- Sets the air gap of a servo motor's holding brake. It lies between the brake magnet's flange and its seat in the rear shield.
- Brake flange: 108 mm across, with four M4 screws on a 99 mm circle, 90° apart, passing through to the shield.
- Shield seat: a flat ring from 64 to 108 mm in diameter, in a recess 108.06 mm across. A 62 mm bearing sits in the middle and must stay free.
- Gap wanted: 0.3 mm cold. The brake works from 0.2 to 0.8 mm, and heat adds 0.3 mm.
- The parts' tolerances leave a space of 0.1 to 1 mm to fill.
- 3,000 motors a year, one piece in each.

Cold, the gap may lie only between 0.2 and 0.5 mm, because heat adds 0.3 mm and 0.8 mm is the limit. Machining every part that closely would cost more than measuring each motor and choosing a shim. The middle size is 0.5 mm, with others from 0.1 to 1 mm.

Rolled 304 sheet has an even thickness and doesn't rust, so it needs no coating, which would thicken the shim and narrow the gap. Laser cutting makes every thickness from one outline without a die.

The outside is 107.6 mm, which drops into the recess with 0.23 mm a side. The hole is 80 mm and stays well clear of the bearing. That leaves a land 13.8 mm wide to carry the flange under its screws. The four holes are 4.5 mm, so the screws also keep the shim in place.

The model, in CadQuery:

```python
"""Brake shim."""

import math
import cadquery as cq

CLEAR = {3: 3.4, 4: 4.5, 5: 5.5, 8: 9}
SHIM_T = 0.5  # as drawn; each shim is chosen at assembly, from 0.1 to 1


def polar(r, angle):
    return r * math.cos(math.radians(angle)), r * math.sin(math.radians(angle))


def ring_of(r, count, start=0):
    return [polar(r, start + 360 * k / count) for k in range(count)]


BRAKE_FLANGE_R = 54
BRAKE_SCREWS = ring_of(49.5, 4, 45)
BRAKE_SHIM_R = (40, BRAKE_FLANGE_R - 0.2)


def make_ring(r0, r1, length):
    return cq.Workplane("XY").circle(r1).circle(r0).extrude(length)


shim = (
    make_ring(*BRAKE_SHIM_R, SHIM_T)
    .pushPoints(BRAKE_SCREWS)
    .circle(CLEAR[4] / 2)
    .cutThruAll()
)

result = shim
```
